With this a driver ends the charge, thumb on the connector's handle, gloves or not. Heights are from the nose's axis, all centred on the switch.

The handle's roof has an opening of 19.4 × 23.4 mm, corners 5.3 mm, from height 24 up to the surface at about 28.5. Below it, down to 17, the space is 23 × 27 mm. The switch's plunger tops out at 19.8, clicks at 5 N after 0.25 mm and mustn't be crushed. A soft rubber tip with a 2 mm floor and a 2.1 mm socket, 1.4 mm deep, is to go between. Around the switch stands a rubber dome, 14.4 mm across, its free top at 24.7 with a 2.1 mm hole that has to seal; it also returns the button. The dome's flat rubber base has its top at 17.8. Leave 0.5 mm free play. 20,000 a year.

Three things set the heights: free play, click and a hard stop. Polycarbonate, moulded between two plates, is tough enough for a thumb and for knocks.

The cap is 19 × 23 mm, about 0.2 mm clear of the opening on each side, with its top at 28.5. A skirt of 22 × 26 mm under the roof keeps it from falling out.

From the 2 mm roof hangs a 2.5 mm stem. It passes the dome's 2.1 mm hole, which grips and seals it, and ends at 22.3; with the tip's 2 mm floor that leaves 0.5 mm to the switch. A 3.8 mm shoulder at 24.3 presses the dome by 0.4 mm, so the button doesn't rattle.

The skirt ends at 19.1, 1.3 mm above the rubber base. After 0.5 mm of play and 0.25 mm of switch travel, the tip gives by 0.55 mm, then the skirt lands and carries the thumb.

The part in CadQuery (millimetres):

```python
"""Button."""

from math import radians, tan
import cadquery as cq

DRAFT = 0.6
BUTTON_L = 19
BUTTON_W = 23
BUTTON_R = 5
BUTTON_TOP = 28.5
BUTTON_SEAT = 24
STROKE = 0.25
PLUG_BOARD_TOP = 14.8
SWITCH_H = 5
FREE_PLAY = 0.5
MAT_T = 3
DOME_H = 9.9
PRELOAD = 0.4
TIP_T, OVERTRAVEL, STEM_D = 2, 0.55, 2.5  # the soft tip gives by OVERTRAVEL, then the button's skirt lands on the mat
TRAVEL, TIP_AT = FREE_PLAY + STROKE + OVERTRAVEL, PLUG_BOARD_TOP + SWITCH_H + FREE_PLAY


def peg(d, z0, z1, draft=DRAFT):
    """Round, d across at z0, drafted toward z1."""
    h = abs(z1 - z0)
    cone = cq.Solid.makeCone(
        d / 2, d / 2 - h * tan(radians(draft)), h, cq.Vector(0, 0, z0), cq.Vector(0, 0, z1 - z0)
    )
    return cq.Workplane(obj=cone)


def pad(w, h, r, z0, z1, draft=DRAFT):
    """Rectangular, w x h at z0, drafted toward z1."""
    outline = cq.Sketch().rect(w, h).vertices().fillet(r)
    return cq.Workplane("XY", origin=(0, 0, z0)).placeSketch(outline).extrude(z1 - z0, taper=draft)


def edges_at(z):
    """The edges at height z, within the ledge around the button."""
    x, y = BUTTON_L / 2 + 0.5, BUTTON_W / 2 + 0.5
    return cq.selectors.BoxSelector((-x, -y, z - 0.1), (x, y, z + 0.1), boundingbox=True)


skirt = PLUG_BOARD_TOP + MAT_T + TRAVEL
ceiling = BUTTON_TOP - 2

result = (
    pad(BUTTON_L, BUTTON_W, BUTTON_R, BUTTON_SEAT, BUTTON_TOP, 1)
    .faces(">Z")
    .edges()
    .fillet(1.2)
    .union(pad(BUTTON_L + 3, BUTTON_W + 3, BUTTON_R + 1.5, skirt, BUTTON_SEAT, 1))  # skirt
    .cut(pad(BUTTON_L - 3.6, BUTTON_W - 3.6, BUTTON_R - 1.8, skirt, ceiling, 1))
    .union(peg(3.8, ceiling, PLUG_BOARD_TOP + DOME_H - PRELOAD))
    .edges(edges_at(ceiling))
    .fillet(1)
    .edges(edges_at(BUTTON_SEAT))
    .fillet(0.2)  # within the play of its guide
    .union(peg(STEM_D, ceiling, TIP_AT + TIP_T))
)
```
